The plate closes the output end of a robot joint, and the customer's link bolts against it. Depths run into the joint from the face that the link touches.

Sixteen M5 on a 100 mm circle pass from the link through this plate into the gear's output ring and bearing. They carry 411 N m at peak by friction. The output ring is 110 mm across, begins at 6, and has a recess of 86 mm, 1.5 deep. An O-ring lies in its face, in a groove from 88.8 to 91.6 mm, and needs a flat face to seal on. On the same 100 mm circle it offers four M4 holes, to hold the plate before the link is on, and a 3 mm clocking pin that stands 2.5 proud. Seen from inside the joint and counted anticlockwise from one of the M5, the M4 are at 56.25° and every 90° on, the pin at 78.75°.

A cable tube, 35 mm outside, ends here in a 55 mm flange, 2 thick, which must not touch the link. It needs eight M2.5 on a 48 mm circle and an O-ring.

The motor shaft's 40 mm nose begins at 7 and wants a 40 × 47 × 4 lip seal. Round it turns a cam with a 54 mm hollow from 8.5; screw heads in it come up to 13. Grease must stay inside. Yearly need: 500.

Because the M5 clamp straight through, the plate works as a squeezed disc. Each screw needs 411 / 0.05 / 16 / 0.15 = 3.4 kN. A 6 mm thickness is enough to sink the four low M4 heads 3 mm deep, clear of the link.

It is turned from 7075-T6 bar, drilled and grooved from both sides, and anodised. A pilot 1.3 mm long centres it in the output ring, and the flat rim round the pilot closes that ring's O-ring groove.

The tube's flange lies in a 55 mm seat, flush with a face that is itself recessed by 0.3 mm, so the link never touches it. The O-ring groove is in the floor of that seat. The M2.5 holes are blind, with 0.8 mm left before the lip seal's seat, so no grease gets out along the screws.

The seal sits in a 52 mm boss that enters the cam's 54 mm hollow. The boss ends at 11.7, which leaves 1.3 mm to the screw heads. Round it a trough from 58 to 82 mm gives the grease room.

The model, in CadQuery:

```python
"""Output plate."""

import math
import cadquery as cq

FIT = 0.03                # play of spigots and sliding seats (H7/g6)
EDGE, LEAD = 0.3, 0.5     # broken edge, lead-in chamfer
CLEAR = {2: 2.2, 2.5: 2.7, 3: 3.4, 4: 4.5, 5: 5.5}       # clearance holes
PITCH = {2: 0.4, 2.5: 0.45, 3: 0.5, 4: 0.7, 5: 0.8}
M4_BORE = 7.5                                            # counterbore
DOWEL_D = 3
OUTPUT_D = 110
PLATE_T = 6
OUTPUT_R = 50
OUTPUT_HOLES = (OUTPUT_R, 16, 0)         # output face of a size 32 hat gear: 16 x M5 on PCD 100
PLATE_SCREWS = (OUTPUT_R, 4, 56.25)
OUTPUT_DOWEL = (OUTPUT_R, 1, 78.75)
TUBE_SCREWS = (24, 8, 22.5)
RECESS_D, RECESS_T = 86, 0.3
PLATE_PILOT_D, PLATE_PILOT_L = 86, 1.3
PLATE_TROUGH = (58, 82, 3)                                     # grease room: inside, outside, floor
NOSE_SEAL, Z_NOSE_SEAL, SEAL_BOSS_D, NOSE_ROOM_D = (40, 47, 4), 7.7, 52, 42
TUBE_TAPPED = (3.9, 4.6)                                       # blind, so that no grease gets past the screws
PLATE_SCREW_SEAT = 3
PLATE_DOWEL_DEPTH = 3.5
TUBE_FLANGE_D = 55
TUBE_FLANGE_T = 2
TUBE_D = 35
TUBE_GROOVE = (37.8, 42, 1.15)
Z_SHAFT = 7


def polar(r, angle):
    return r * math.cos(math.radians(angle)), r * math.sin(math.radians(angle))


def angles(circle):
    return [circle[2] + 360 * k / circle[1] for k in range(circle[1])]


def spots(circle):
    return [polar(circle[0], a) for a in angles(circle)]


def contour(profile):
    """Corners (diameter, z[, chamfer]) as points (r, z)."""
    points = []
    for k, (d, z, *edge) in enumerate(profile):
        here = cq.Vector(d / 2, z)
        if not edge:
            points.append((here.x, here.y))
            continue
        for p in (profile[k - 1], profile[(k + 1) % len(profile)]):
            corner = here + (cq.Vector(p[0] / 2, p[1]) - here).normalized() * edge[0]
            points.append((corner.x, corner.y))
    return points


TUBE_SEAT, SEAL_BOSS_TOP, NOSE_ROOM = RECESS_T + TUBE_FLANGE_T, Z_NOSE_SEAL + NOSE_SEAL[2], Z_SHAFT - 1
OUTPUT_PLATE_PROFILE = [
    (RECESS_D, 0), (OUTPUT_D, 0, EDGE), (OUTPUT_D, PLATE_T, EDGE), (PLATE_PILOT_D - FIT, PLATE_T),
    (PLATE_PILOT_D - FIT, PLATE_T + PLATE_PILOT_L, EDGE), (SEAL_BOSS_D, PLATE_T + PLATE_PILOT_L), (SEAL_BOSS_D, SEAL_BOSS_TOP, EDGE),
    (NOSE_SEAL[1], SEAL_BOSS_TOP, EDGE), (NOSE_SEAL[1], Z_NOSE_SEAL), (NOSE_ROOM_D, Z_NOSE_SEAL), (NOSE_ROOM_D, NOSE_ROOM),
    (TUBE_D + 0.2, NOSE_ROOM, EDGE), (TUBE_D + 0.2, TUBE_SEAT, LEAD), (TUBE_FLANGE_D, TUBE_SEAT), (TUBE_FLANGE_D, RECESS_T, 0.2),
    (RECESS_D, RECESS_T)]

front = cq.Workplane("XY")
trough_floor = cq.Workplane("XY", origin=(0, 0, PLATE_TROUGH[2]))
tube_seat = cq.Workplane("XY", origin=(0, 0, TUBE_SEAT))
rear = cq.Workplane("XY", origin=(0, 0, PLATE_T))

plate = (
    cq.Workplane("XZ")
    .polyline(contour(OUTPUT_PLATE_PROFILE)).close()
    .revolve(360, (0, 0), (0, 1))
)
plate = (
    plate.copyWorkplane(trough_floor)
    .circle(PLATE_TROUGH[1] / 2).circle(PLATE_TROUGH[0] / 2).cutBlind(PLATE_T)
)
plate = (
    plate.copyWorkplane(tube_seat)
    .circle(TUBE_GROOVE[1] / 2).circle(TUBE_GROOVE[0] / 2).cutBlind(TUBE_GROOVE[2])
)
plate = plate.copyWorkplane(rear).pushPoints(spots(OUTPUT_HOLES)).hole(CLEAR[5])
plate = (
    plate.copyWorkplane(front)
    .pushPoints(spots(PLATE_SCREWS)).circle(M4_BORE / 2).cutBlind(PLATE_SCREW_SEAT)
    .pushPoints(spots(PLATE_SCREWS)).circle(CLEAR[4] / 2).cutBlind(PLATE_T)
)
plate = (
    plate.copyWorkplane(tube_seat)
    .pushPoints(spots(TUBE_SCREWS)).circle(2.5 / 2).cutBlind(TUBE_TAPPED[0])
    .pushPoints(spots(TUBE_SCREWS)).circle((2.5 - PITCH[2.5]) / 2).cutBlind(TUBE_TAPPED[1])
)
plate = plate.copyWorkplane(rear).pushPoints(spots(OUTPUT_DOWEL)).hole(DOWEL_D + 0.1, PLATE_DOWEL_DEPTH)

result = plate
```
